One roller above each track beam holds up the returning top run of a rubber track. Its axis lies 35 mm below the tips of the track's guides, which spread 83 mm, and 39 mm above the beam's deck. It carries about 200 N at up to 265 rpm, in mud. From its middle, fixed seal collars of 70 mm diameter begin at 76.5 mm each way, and the face seals need a gap of 1 mm there. Each end must house half a seal: 62 mm across, 10 mm deep, with a 10° ramp and a retaining lip. Inside that, a bronze bush is pressed in, 38 mm outside and 30 mm long. Bushes and seals run in oil on a fixed 32 mm shaft. Yearly need: 300.

With 200 N to carry, wear and sealing matter more than strength. A plain cylinder of C45, turned from bar, is enough. Its tread is induction-hardened against the grit that the guides bring, and the bush seats are ground.

The guides set the diameter at 70 mm. The collars and the 1 mm gap set the length at 151 mm. The roller is much wider than the guides, so it needs no flange and can't catch a track that wanders sideways.

At the seal housings the wall is 4 mm thick, and round the bushes 16 mm. Between the bushes I bore the inside out to 54 mm over a length of 66 mm. Round the shaft this makes room for about 0.1 L of oil, and the wall there is still 8 mm.

The model, in FreeCAD:

```python
"""Carrier roller. z is its axis, with 0 at its middle; only AXIS_Z and CARRIER_Z are heights above the ground."""

import math
import FreeCAD as App
import Part
from FreeCAD import Vector

AXIS_Z = 250  # sprocket and idler; half the track's height
GUIDE_DEPTH = 75
BEAM_HALF = 100
SEAL_GAP = 1
LEAD_IN, EDGE_BREAK = 1, 0.5
CARRIER_Z = 390
CARRIER_D = 2 * (2 * AXIS_Z - GUIDE_DEPTH - CARRIER_Z)
ROLLER_BORE = 38
CARRIER_OIL_ROOM = (54, 66)
ROLLER_SEAL = (45, 58, 62)  # face seal: bore, outside, housing
SEAL_DEPTH, SEAL_CORNER_R, COLLAR_FLOOR, COLLAR_SHY = 10, 1, 13, 0.5
HOUSING_RAMP, HOUSING_RAMP_L, HOUSING_LIP, HOUSING_LIP_AT = 10, 7.5, 0.4, (8.5, 9)  # the housing of a toric face seal, type DO
COLLAR_L = SEAL_DEPTH + COLLAR_FLOOR
HUB_SHORT = COLLAR_SHY + COLLAR_L + SEAL_GAP  # from the plate that holds the shaft's end, BEAM_HALF from the middle, to the roller's end


def half_section(points):
    """A profile of (radius, z) points, to revolve about z."""
    corners = [Vector(r, 0, z) for r, z in points]
    return Part.Face(Part.makePolygon(corners + corners[:1]))


def mirrored(points):
    """A profile that is the same on both sides of z = 0, from its upper half."""
    return points + [(r, -z) for r, z in reversed(points)]


def rims(part, diameter, *heights):
    """The circular edges of that diameter, at those heights."""
    return [e for e in part.Edges if isinstance(e.Curve, Part.Circle) and abs(e.Curve.Radius - diameter / 2) < 0.001 and any(abs(e.Curve.Center.z - z) < 0.001 for z in heights)]


def ramp_r(housing, z=0):
    """The radius of a face seal's housing, so far above its floor."""
    return housing / 2 - (HOUSING_RAMP_L - z) * math.tan(math.radians(HOUSING_RAMP))


def seal_housing(housing, floor, way=1):
    """From the floor to the mouth: the ramp on which the toric rolls, the lip that keeps it in, and a lead-in."""
    lip = housing / 2 - HOUSING_LIP
    return [(r, floor + way * z) for r, z in ((ramp_r(housing), 0), (housing / 2, HOUSING_RAMP_L), *[(lip, z) for z in HOUSING_LIP_AT], (lip + EDGE_BREAK, SEAL_DEPTH))]


def wheel_bore(half, bore, housing):
    """The bush seat and the seal's housing, from the middle to one end."""
    floor = half - SEAL_DEPTH
    return [(bore / 2, floor - LEAD_IN), (bore / 2 + LEAD_IN, floor), *seal_housing(housing, floor)]


def housing_corners(wheel, half, housing):
    return rims(wheel, 2 * ramp_r(housing), half - SEAL_DEPTH, SEAL_DEPTH - half)


half = BEAM_HALF - HUB_SHORT
profile = half_section(mirrored([(CARRIER_D / 2, half), *reversed(wheel_bore(half, ROLLER_BORE, ROLLER_SEAL[2]))]))
roller = profile.revolve(Vector(0, 0, 0), Vector(0, 0, 1), 360)
roller = roller.makeChamfer(EDGE_BREAK, rims(roller, CARRIER_D, half, -half))
roller = roller.makeFillet(SEAL_CORNER_R, housing_corners(roller, half, ROLLER_SEAL[2]))
roller = roller.cut(Part.makeCylinder(CARRIER_OIL_ROOM[0] / 2, CARRIER_OIL_ROOM[1], Vector(0, 0, -CARRIER_OIL_ROOM[1] / 2)))

result = roller
Part.show(result)
```
